- Main link of a robot arm, between the end rings at shoulder and elbow.
- Each ring has a tenon, 100.8 mm in diameter and 25 mm long, that enters the link. The shoulders behind the tenons are 108 mm in diameter and stand 415 mm apart.
- One 4 × 6 mm dowel at each end, 12.5 mm from the shoulder, sets the rings' angle to each other. Both dowels lie on the same line along the link.
- Load: up to 330 N m, as bending or as twist, reversing with every move.
- Wires pass through the middle.
- Wiped with damp cloths.
- 40 a year.

A closed round section suits a load that may bend or twist in any direction. I choose drawn 6061 tube, 108 mm outside to run flush with the rings, with a 4 mm wall. It needs only sawing, boring and two reamed holes.

Both ends are bored to 101 mm, 26 mm deep. That leaves 0.1 mm for adhesive round the tenon, and 1 mm beyond its end so that the shoulder seats first. The bored wall is 3.5 mm: 330,000 / 29,100 mm³ = 11 MPa in bending, before the rise at the pin hole. In twist, the bond sees 330,000 / (50.4 × 7,900 mm²) = 0.8 MPa.

The dowel holes are 0.03 mm under size, so the pins stay put and hold the angle while the adhesive sets. Bare 6061 stands up to damp wiping.

The part in build123d (millimetres):

```python
"""Upper tube."""

from build123d import *

UPPER_ARM = 613
SEAM = 1  # running gap between a housing and the next port
BAND = 1.5
PILOT = 1.5
BRAKE_STROKE = 2.5
BRAKE_GAP = 0.3
BRAKE_SLEEVE = 6
STAR_T = 2
CLUTCH_RING = 2
HEAD_T = 2.5
BOARD_T = 1.6
PLATE_T = 4
BOARD_POST = 12
PLATE_POST = 10
PLUG_H = 15


class Joint:
    """The sizes of one joint module. Z runs from the output to the cap, X out of the side port."""

    def __init__(self, **sizes):
        self.__dict__.update(sizes)
        self.r = self.barrel / 2
        self.neck = self.barrel - 3
        self.groove = self.neck - 2 * BAND
        self.shoulder = -self.out - SEAM
        self.spigot_end = self.shoulder - self.band + 1
        self.face = -self.out + 2.5  # of the circular spline
        self.seat = self.face + self.spline_t + self.ring_t + self.brim_t
        self.partition = self.seat + 1 + self.seal[2]
        self.floor = self.seat + self.thread + 5
        self.stack = self.partition + 2 + self.winding
        self.can = self.stack + self.stack_l + self.winding + 2
        self.can_r = self.stator / 2 + 4
        self.race = self.can - PILOT + self.bearing[2]  # top of the rear bearing
        self.clutch = self.race + CLUTCH_RING + self.disc_fitted  # where the two disc springs meet
        self.star = self.clutch + self.disc_fitted
        self.top = self.star - BRAKE_STROKE - BRAKE_GAP  # of the rear flange
        self.motor_ring = self.star + STAR_T + self.clip[1]
        self.board = self.top + BOARD_POST
        self.output_ring = self.board + BOARD_T + HEAD_T + 0.5
        self.plate = self.board + BOARD_T + PLATE_POST
        self.cap_seat = self.plate + PLATE_T + self.cap_post
        self.pin_r = self.star_r + BRAKE_SLEEVE / 2 + 0.5
        self.ring_r = self.star_r - 6


LARGE = Joint(name="Large", barrel=151, out=83, side=92, blend=14, band=14, spigot=136, pocket=112, seam_screws=12, screw=5, seam_l=12,
              rim=56, slant=17, crown=87, cap_round=12, cap_post=20,
              reducer=142, ring_pcd=132, spline=110, spline_pcd=100, teeth=82, spline_t=15, ring_t=23.5, brim_t=3.5, ring_l=35, output_l=30, thread=11, web=7,
              stator=98, stack_l=28, winding=6, air=74, rotor=51, bearing=(30, 42, 7), seal=(32, 45, 7), bore=22, tube=17, tube_body=20, tube_bore=14, steady=23, bundle=6.5,
              post_r=58, board_r=66, plug_r=50, motor_plug=(53, 30), torque=4, amps=16, star_r=32, star_hub=17, disc=(50, 25.4, 1.25), disc_fitted=2.15, clip=(25, 1.2, 23.9, 4.4))
MEDIUM = Joint(name="Medium", barrel=120, out=61, side=75, blend=11, band=12, spigot=105, pocket=87, seam_screws=10, screw=4, seam_l=12,
               rim=39, slant=22, crown=69, cap_round=10, cap_post=6,
               reducer=110, ring_pcd=102, spline=85, spline_pcd=77, teeth=64, spline_t=12, ring_t=19, brim_t=3, ring_l=30, output_l=25, thread=10.5, web=6,
               stator=85, stack_l=18, winding=5, air=63, rotor=40, bearing=(20, 32, 7), seal=(22, 32, 5), bore=15, tube=12, tube_body=14, tube_bore=9, steady=18, bundle=4.2,
               post_r=47, board_r=54, plug_r=40, motor_plug=(40, PLUG_H), torque=1.9, amps=12, star_r=24, star_hub=13, disc=(35.5, 18.3, 0.9), disc_fitted=1.4, clip=(18, 1.2, 17, 3.9))
UPPER_TUBE = (108, 4, 101)
TENON = 25
LINK_PIN = (4, 6)
SHOULDER_FLARE = 26
COLLAR = 5
UPPER_TUBE_L = UPPER_ARM - LARGE.side - MEDIUM.side - SHOULDER_FLARE - COLLAR
DOWEL_GRIP = 0.03
DOWN = (Align.CENTER, Align.CENTER, Align.MAX)
X = Vector(1, 0, 0)
Y = Vector(0, 1, 0)


def frame(origin, z, x):
    return Plane(origin, x_dir=x, z_dir=z).location


def eased(corners):
    """The outline through corners (u, v) or (u, v, chamfer)."""
    points = []
    for before, corner, after in zip(corners[-1:] + corners, corners, corners[1:] + corners[:1]):
        here = Vector(corner[:2])
        cuts = [here + (Vector(other[:2]) - here).normalized() * corner[2] for other in (before, after)] if corner[2:] else [here]
        points += [(p.X, p.Y) for p in cuts]
    return points


def outline(corners, plane=Plane.XZ):
    with BuildSketch(plane) as sketch:
        with BuildLine():
            Polyline(eased(corners), close=True)
        make_face()
    return sketch.sketch


def drill(places, d, depth):
    with Locations(*places):
        Cylinder(d / 2, depth, align=DOWN, mode=Mode.SUBTRACT)


def link_pins(tube, *heights):
    """The cross pins that clock a link's end rings to each other."""
    return [frame((tube[0] / 2, 0, z), X, Y) for z in heights]


def tube_section(tube, length):
    r, bore, seat, deep = tube[0] / 2, tube[0] / 2 - tube[1], tube[2] / 2, TENON + 1
    return [(seat, 0, 0.4), (r, 0), (r, length), (seat, length, 0.4), (seat, length - deep), (bore, length - deep), (bore, deep), (seat, deep)]


tube = UPPER_TUBE
length = UPPER_TUBE_L

with BuildPart() as piece:
    revolve(outline(tube_section(tube, length)), Axis.Z)
    drill(link_pins(tube, TENON / 2, length - TENON / 2), LINK_PIN[0] - DOWEL_GRIP, 10)

result = piece.part
```
